- Insulates one stator tooth's end under its coil and carries a circuit board behind the coil.
- Datum: stack end face, heights outward; radii from the motor's axis along the tooth.
- Tooth: 7 mm wide, radius 26.6 to 39.6, with a 2 mm hole at 41.4.
- Slot liners, 0.25 thick, stand 3 mm out along both flanks; slot wedges end at radius 29.2.
- Coil: 0.74 mm wire under winding tension, radius 29.3 to 39.1, reaching 15.5 mm high. Its first turn rounds the tooth's end in a half circle.
- Board: underside at 17 mm, with a 2.3 mm hole at radius 41.4.
- Room: radius 25 to 45, and 15° to either side of the tooth.
- Class F winding, 155 °C, dipped in varnish and baked.
- 60,000 a year.

The cap must insulate, stay stiff at 155 °C and take the pull of the wire. I mould it in PPS with 40% glass.

Its saddle is as wide as the tooth and ends in a half round, 6.75 mm high. That is the liner's 3 mm plus the radius of the first turn's inside, so the wire lies on it without a corner.

Three cheeks, 1.4 mm thick, stand across the tooth. The outer one is 16 mm wide and 17 mm high, and backs the coil. The middle one ends at radius 29.2 and keeps turns off the wedge. The low inner one guards the bore side.

A post at radius 41.4 has a 1.8 mm peg at each end: one enters the stack, the other the board, which rests 1.5 mm clear of the coil. The saddle is hollow from below, so that its walls stay near 1.5 mm and don't sink.

The model, in build123d:

```python
"""Rear cap. Its second peg carries the circuit board 1.5 clear of the coil."""

from build123d import *

TOOTH_W = 7
SHOE = 26.6
YOKE = 39.6
PEG_R = 41.4
PEG_D = 1.8
LINER_T = 0.25
LINER_OVER = 3
WEDGE_TO = 29.2
CAP_WALL = 1.4
CAP_W = 16
CAP_INNER_H = 8
REAR_CAP_H = 17


def half_section(points):
    """A face through (radius, z) points, to be revolved about Z; a third number rounds that corner."""
    with BuildSketch(Plane.XZ) as section:
        with BuildLine():
            Polyline(*[p[:2] for p in points], close=True)
        make_face()
        for r, z, radius in (p for p in points if len(p) > 2):
            fillet(section.vertices().sort_by_distance((r, z, 0))[0], radius)
    return section.sketch


height = REAR_CAP_H
pegs = [(0, -1), (REAR_CAP_H, 1)]

half, crest = TOOTH_W / 2, LINER_OVER + TOOTH_W / 2 + LINER_T
with BuildPart() as cap:
    # Saddle under the coil, an inner cheek, a stop that keeps the turns off the wedge, and an outer cheek
    with BuildSketch(Plane.YZ.offset(SHOE - 0.5)):
        with BuildLine():
            flank = half - 0.05
            Polyline((-flank, crest - flank), (-half, 0), (half, 0), (flank, crest - flank))
            ThreePointArc((flank, crest - flank), (0, crest), (-flank, crest - flank))
        make_face()
    extrude(amount=YOKE - SHOE + 1)
    for middle, width, top in ((SHOE - CAP_WALL / 2, 10, CAP_INNER_H), (WEDGE_TO - CAP_WALL / 2, TOOTH_W - 1, height - 2.5), (YOKE + CAP_WALL / 2, CAP_W, height)):
        with BuildSketch():
            with Locations((middle, 0)):
                RectangleRounded(CAP_WALL, width, 0.4)
        extrude(amount=top, taper=0.7)
    with BuildSketch():
        with Locations((PEG_R, 0)):
            Circle(1.55)
    extrude(amount=height, taper=0.7)
    for z, way in pegs:
        peg = half_section([(0, z), (PEG_D / 2, z), (PEG_D / 2 - 0.03, z + way * 1.7), (PEG_D / 2 - 0.3, z + way * 2), (0, z + way * 2)])
        revolve(Pos(PEG_R, 0) * peg, axis=Axis((PEG_R, 0, 0), (0, 0, 1)))
    with BuildSketch():
        with Locations(((SHOE + YOKE) / 2, 0)):
            RectangleRounded(YOKE - SHOE - 1, TOOTH_W - 2 * CAP_WALL, 1)
    extrude(amount=crest - CAP_WALL - 0.3, taper=8, mode=Mode.SUBTRACT)

result = cap.part
```
